A bag gripper swings a rake of fingers under each side of a bag. One air cylinder turns each rake through a lever, and this part carries the turn to two arms that hold the rake.

Distances are from the middle of the shaft.

- Lever: a 15 mm plate centred at -140 mm. Arms: 15 mm plates centred at -331.5 and +331.5 mm. Each has a hub 56 mm square that can be cut to suit.
- Bearings: 40 mm bore, from 342 to 354 mm at both ends; they may be sleeved. Nothing may pass 357 mm.
- The lever is 117 mm long. The cylinder pushes sideways on it with 1,870 N, which brings up to 219 N m if the rake jams.
- The hubs slide on from the ends and must not work loose as the rake swings 40° with every bag.
- Dusty air. 1,200 a year.

Torque has to enter at one plate and leave at two, with no slack. Bright hexagon bar, 30 mm across its flats, does this as bought: hubs with hexagon holes drive on its faces, without keys or welding. Its corners measure 34.6 mm, so a sleeve still fits between it and a 40 mm bearing.

The bar is sawn to 708 mm, flush with the bearings' outer faces. Three M8 holes, 15 mm deep, lie in one flat at the middles of the hubs. A screw in each draws that flat against its hub and takes up the play.

219 N m gives about 43 MPa in torsion. The cylinder's push, 208 mm from the nearer bearing's middle, bends the shaft with 273 N m, or 97 MPa at the corners. C45 carries both with room to spare. The bar is blackened against rust.

CAD program (FreeCAD, mm):

```python
"""Finger shaft."""

import math

import FreeCAD as App
import Part
from FreeCAD import Vector

UP = Vector(0, 0, 1)
PLUS_Y = Vector(0, 1, 0)
PITCH = {3: 0.5, 4: 0.7, 5: 0.8, 6: 1, 8: 1.25, 10: 1.5, 12: 1.75, 16: 2, 20: 2.5}  # ISO 261
FRAME_Y = 342
SHAFT_HEX = 30
BALL_BEARING, BUSH_COLLAR = (40, 62, 12), 3  # 6908, sealed
SWING_ARM = 15
ARM_Y = FRAME_Y - BUSH_COLLAR - SWING_ARM  # the arms' inner faces
LEVER_Y = 140


def polar(radius, angle, z):
    return Vector(radius * math.cos(math.radians(angle)), radius * math.sin(math.radians(angle)), z)


def spun(points):
    """A solid of revolution about Z through corners (r, z)."""
    corners = [Vector(r, 0, z) for r, z in points]
    face = Part.Face(Part.makePolygon(corners + corners[:1]))
    return face.revolve(Vector(0, 0, 0), UP, 360)


def tapped(at, way, d, depth):
    """A tapped hole from at; way points into the metal."""
    r = d / 2
    core, tip = r - PITCH[d] / 2, depth + 3 * PITCH[d]
    tool = spun([(0, -0.5), (r, -0.5), (r, depth), (core, depth), (core, tip), (0, tip + 0.6 * core)])
    return tool.transformed(App.Placement(at, App.Rotation(UP, way)).toMatrix())


def hexagon(across, z0, z1):
    corners = [polar(across / math.sqrt(3), 60 * k, z0) for k in range(6)]
    return Part.Face(Part.makePolygon(corners + corners[:1])).extrude(UP * (z1 - z0))


SHAFT_HALF = FRAME_Y + BALL_BEARING[2]
SHAFT_CUTS = [
    tapped(Vector(0, SHAFT_HEX / 2, z), -PLUS_Y, 8, 15)
    for z in (-ARM_Y - SWING_ARM / 2, -LEVER_Y, ARM_Y + SWING_ARM / 2)
]
blank = hexagon(SHAFT_HEX, -SHAFT_HALF, SHAFT_HALF)

result = blank.cut(SHAFT_CUTS)
Part.show(result)
```
